On the inner side of each of a robot's shins, a drive cover has a small vent plug at its centre. A trim ring is to frame it.

- Seat: a flat round recess in the nylon cover, 24.4 mm across and 0.4 deep.
- The vent plug's head stands in the middle of the same recess. It is 8 across and 1.5 high, and air must reach it from all sides.
- The legs pass close to each other, so nothing should stand higher than 2 mm above the recess or catch on cloth.
- No load. Dry indoor use.
- 40 a year.

A plain ring with no load is a few minutes on a lathe. I turn it from 6061-T6, which cuts cleanly and can stay bare indoors.

The outside is 24 mm, so it drops into the 24.4 recess with 0.2 mm all round and centres itself while the glue sets. The bore is 17 mm. That leaves 4.5 mm of open space round the plug's head for air, and a 3.5 mm wide face to glue.

At 1.5 mm high the ring is level with the plug's head and stands 1.1 mm out of the cover. Both upper edges have a 0.4 mm chamfer, so that nothing catches. The lower edges stay sharp, because they lie in the recess.

CAD program (build123d, mm):

```python
"""Hub ring."""

from build123d import *

LEAD_IN = 0.4
HUB_RING = (17, 24, 1.5)


def lathe_section(*corners):
    """Half a turned section from (diameter, z) corners; a third number chamfers that corner."""
    points = []
    for k, (d, z, *edge) in enumerate(corners):
        here = Vector(d / 2, z)
        beside = [Vector(c[0] / 2, c[1]) for c in (corners[k - 1], corners[(k + 1) % len(corners)])]
        points += [here + (p - here).normalized() * edge[0] for p in beside] if edge else [here]
    return Face(Wire.make_polygon([(p.X, 0, p.Y) for p in points]))


with BuildPart() as ring:
    revolve(lathe_section((HUB_RING[0], 0), (HUB_RING[1], 0), (HUB_RING[1], HUB_RING[2], LEAD_IN), (HUB_RING[0], HUB_RING[2], LEAD_IN)), Axis.Z)

result = ring.part
```
